Cameras of up to 10 kg hang from this plate under our drone; 150 a year. It floats on four rubber bushes, and landings reach 4 g. Outdoors, wet grass, frequent camera changes.

Centre of the aircraft is zero, x along it, y across. The bushes stand at x ±36, y ±94 mm. Each has a 15 mm neck that buttons through a 3 mm thickness, and a 20 mm shoulder below that carries the plate 18 mm under the belly. Four M4 standoffs for the camera press into 7.1 mm holes at x ±30, y ±77.5 mm.

Above it, two leg rails cross at y ±55 mm, 11 mm under the belly, and leave 92 mm free along x between their leg clamps. Keep it light: every gram comes off the camera.

Bushes and standoffs are close neighbours, 6 mm apart along the aircraft and 16.5 mm across it, so the load has a short lever. Between the standoffs its bending runs on undiminished along the sides of the plate, unless the camera is stiff enough to share it; the metal between the sides does little. I keep it as a frame 212 mm long and 84 mm wide, 96 mm over its ends. One large window leaves 9 mm bars along the sides, and a smaller window opens each end.

The bushes' necks set the thickness at 3 mm. At 4 g each corner carries 98 N. Over 16.5 mm that is 1,617 N mm, which gives under 85 MPa beside a standoff hole and, with no help from the camera, 120 MPa in each 9 x 3 mm side bar. The bars are the weakest place, at under half of the 276 MPa at which 6061-T6 yields.

The ends are rounded about the bushes, which leaves 4.5 mm of metal round each 15 mm hole. The plate stays 4 mm below the rails and 4 mm inside their clamps on each side, so it can move on its rubber. It is flat, so a laser cuts it, a jig places the standoff holes, and it is anodised against wet grass.

CAD program (CadQuery, mm):

```python
"""Payload plate."""

import cadquery as cq

BELLY_CORNER = 10
DAMPER_AT = (36, 94)
DAMPER_NECK = 15
PAYLOAD_PLATE = (84, 212, 3)
PAYLOAD_HOLES = (30, 77.5)
PAYLOAD_BAR = 9
SPACER_D = 7.1


def corners(x, y):
    return [(x, y), (-x, y), (-x, -y), (x, -y)]


DAMPERS = corners(*DAMPER_AT)


def payload_blank(thickness):
    end_width = PAYLOAD_PLATE[1] - 2 * DAMPER_AT[1]
    ends = (
        cq.Workplane("XY")
        .pushPoints([(0, DAMPER_AT[1]), (0, -DAMPER_AT[1])])
        .slot2D(2 * DAMPER_AT[0] + end_width, end_width)
        .extrude(thickness)
    )
    window = (
        cq.Sketch()
        .rect(PAYLOAD_PLATE[0] - 2 * PAYLOAD_BAR, 2 * PAYLOAD_HOLES[1] - 2 * PAYLOAD_BAR)
        .vertices()
        .fillet(14)
    )
    end_window = cq.Sketch().rect(44, 24).vertices().fillet(8)
    end_window_y = (PAYLOAD_PLATE[1] / 2 + PAYLOAD_HOLES[1] - PAYLOAD_BAR) / 2
    end_cut = cq.Workplane("XY").placeSketch(end_window).extrude(thickness)

    return (
        cq.Workplane("XY")
        .box(PAYLOAD_PLATE[0], 2 * DAMPER_AT[1], thickness, centered=(True, True, False))
        .edges("|Z")
        .fillet(BELLY_CORNER)
        .union(ends)
        .edges("|Z")
        .filter(
            lambda e: abs(e.Center().y) < DAMPER_AT[1] - 2
            and abs(abs(e.Center().x) - PAYLOAD_PLATE[0] / 2) < 0.01
        )
        .fillet(5)
        .cut(cq.Workplane("XY").placeSketch(window).extrude(thickness))
        .cut(end_cut.translate((0, end_window_y, 0)))
        .cut(end_cut.translate((0, -end_window_y, 0)))
    )


result = (
    payload_blank(PAYLOAD_PLATE[2])
    .faces(">Z")
    .workplane(origin=(0, 0, 0))
    .pushPoints(DAMPERS)
    .hole(DAMPER_NECK)
    .faces(">Z")
    .workplane(origin=(0, 0, 0))
    .pushPoints(corners(*PAYLOAD_HOLES))
    .hole(SPACER_D)
)
```
